Design the fixed internal gear of a two-stage planetary reducer for a vehicle wheel. It is also the reducer's outer wall.

Zero is its front face; the neighbours' shoulders are 54 mm apart. Each end takes a 52.97 mm spigot, 10.8 mm long, with four radial M4 threads at 0, 90, 180 and 270°, 7 mm in. An O-ring, 49 x 1.5 mm, sits against a step 9.85 mm in and needs 1.15 mm of room.

Three planets per stage orbit at 14.4 mm radius: 24 teeth, module 0.6, 20°. They lie at 14.6 to 26.6 mm and 34.3 to 42.3 mm. The wheel tilts the front set outward by up to 0.067 mm; their teeth are thinned by 0.01 mm, and their needles give 0.005 mm.

Peak load is 660 N per front mesh, and 57 N m through the front spigot. From 49 mm on, a box lies 30 mm from the axis. Greased inside, indoors. No flank grinding. 3,000 a year.

The planets' outer pitch points lie at 14.4 + 7.2 = 21.6 mm, so the ring has 43.2/0.6 = 72 teeth. Both stages have the same orbit, so one broached form runs through the middle 32 mm.

Flanks that can't be ground must not move after cutting. I therefore take 42CrMo4 sold at 30 HRC, turn and broach it, and leave out any quench.

The tooth gaps are 0.05 mm wider than nominal. With the planets' 0.01 mm that gives 0.06/(2·tan 20°) = 0.082 mm of radial room, and the needles' 0.005 mm brings it to 0.087 mm. The tilt isn't all that it must cover: the 53 mm bore can sit 0.015 mm off centre on its 52.97 mm spigot, so the front planets can need 0.067 + 0.015 = 0.082 mm. Gaps only 0.038 mm over nominal would give 0.071 mm, enough for the tilt alone but 0.011 mm short of the two together.

Each end is bored to 53 mm for 11 mm, so its shoulder squeezes the O-ring to 1.15 mm. The outside is 60 mm, which just reaches the box and leaves 3.5 mm of wall over the spigots. Countersinks keep the M4 heads within 30 mm of the axis, measured square to the box. At peak each front screw takes 57/0.0265/4 = 540 N.

CAD program (FreeCAD, mm):

```python
"""Ring gear."""

import math
import FreeCAD as App
import Part
from FreeCAD import Vector

LEAD = 0.5
EDGE = 0.3
CLEARANCE = {2.5: 2.9, 3: 3.4, 4: 4.5, 5: 5.5}
SUNK_HEAD = {3: 6.72, 4: 8.96}  # ISO 10642
FRAME = 60
BARREL_Y = 11
ADAPTER_Y = 65
BARREL_L = ADAPTER_Y - BARREL_Y
SPIGOT_D = 53
SPIGOT_BORE_L = 11
BARREL_SCREW_AT = 7
BARREL_SCREW_ANGLES = (0, 90, 180, 270)
BARREL_SCREW_SINK = 0.1
MODULE = 0.6
PRESSURE_ANGLE = 20
SUN_TEETH = 24
PLANET_TEETH = 24
RING_THINNING = 0.05  # room for the output planets, which the wheel's load tilts toward the ring, and for the bore's play on its spigot
RING_TEETH = SUN_TEETH + 2 * PLANET_TEETH
RING_BORE = MODULE * (RING_TEETH - 2)


def polar(radius, angle):
    return radius * math.cos(math.radians(angle)), radius * math.sin(math.radians(angle))


def turn(point, angle):
    return polar(math.hypot(*point), math.degrees(math.atan2(point[1], point[0])) + angle)


def half_section(outside):
    """Half the section of a turned piece, from its outside."""
    outline = outside + [(0, outside[-1][1]), (0, outside[0][1])]
    points = [Vector(d / 2, 0, z) for d, z in outline]
    return Part.Face(Part.makePolygon(points + points[:1]))


def land(d, start, end, front=0.0, back=0.0):
    """One diameter of a turned outline with its chamfers; they are negative in a bore."""
    first = [(d - 2 * front, start), (d, start + abs(front))] if front else [(d, start)]
    return first + ([(d, end - abs(back)), (d - 2 * back, end)] if back else [(d, end)])


def tooth_flank(teeth, root, tip, thinning):
    """Points of one involute flank from root to tip, for a tooth on +x."""
    pitch, pressure = MODULE * teeth / 2, math.radians(PRESSURE_ANGLE)
    base = pitch * math.cos(pressure)
    half = (math.pi * MODULE / 2 - thinning) / (2 * pitch) + math.tan(pressure) - pressure
    radii = [root + (tip - root) * k / 6 for k in range(7)]
    rolls = [math.acos(min(base / r, 1)) for r in radii]
    return [polar(r, -math.degrees(half - math.tan(a) + a)) for r, a in zip(radii, rolls)]


def gear_outline(teeth, root, tip, thinning, phase=0.0):
    flank = tooth_flank(teeth, root, tip, thinning)
    edges = []
    for k in range(teeth):
        angle = phase + k * 360 / teeth
        rising = [Vector(*turn(p, angle), 0) for p in flank]
        falling = [Vector(*turn((x, -y), angle), 0) for x, y in flank[::-1]]
        following = Vector(*turn(flank[0], angle + 360 / teeth), 0)
        up, down = Part.BSplineCurve(), Part.BSplineCurve()
        up.interpolate(rising)
        down.interpolate(falling)
        edges += [
            up.toShape(),
            Part.Arc(rising[-1], Vector(*polar(tip, angle), 0), falling[0]).toShape(),
            down.toShape(),
            Part.Arc(falling[-1], Vector(*polar(root, angle + 180 / teeth), 0), following).toShape(),
        ]
    return Part.Face(Part.Wire(edges))


RING_FORM = (RING_TEETH, RING_BORE / 2, RING_BORE / 2 + 2.25 * MODULE, -RING_THINNING)
BARREL_OUTSIDE = land(FRAME, 0, BARREL_L, EDGE, EDGE)
SPIGOT_BORES = (land(SPIGOT_D, 0, SPIGOT_BORE_L, -LEAD),
                land(SPIGOT_D, BARREL_L - SPIGOT_BORE_L, BARREL_L, 0, -LEAD))
BARREL_HOLES = [(a, z) for z in (BARREL_SCREW_AT, BARREL_L - BARREL_SCREW_AT) for a in BARREL_SCREW_ANGLES]
BARREL_SINK_D = SUNK_HEAD[4] + 2 * BARREL_SCREW_SINK

ring = half_section(BARREL_OUTSIDE).revolve(Vector(0, 0, 0), Vector(0, 0, 1), 360)
ring = ring.cut(gear_outline(*RING_FORM, phase=180 / RING_TEETH).extrude(Vector(0, 0, BARREL_L)))
for bore in SPIGOT_BORES:
    ring = ring.cut(half_section(bore).revolve(Vector(0, 0, 0), Vector(0, 0, 1), 360))

for a, z in BARREL_HOLES:
    place = Vector(*polar(FRAME / 2, a), z)
    inward = Vector(*polar(-1, a), 0)
    hole = Part.makeCylinder(CLEARANCE[4] / 2, (FRAME - SPIGOT_D) / 2 + 1, place, inward)
    sink = Part.makeCone(BARREL_SINK_D / 2, CLEARANCE[4] / 2, (BARREL_SINK_D - CLEARANCE[4]) / 2, place, inward)
    ring = ring.cut(hole.fuse(sink))

result = ring
Part.show(result)
```
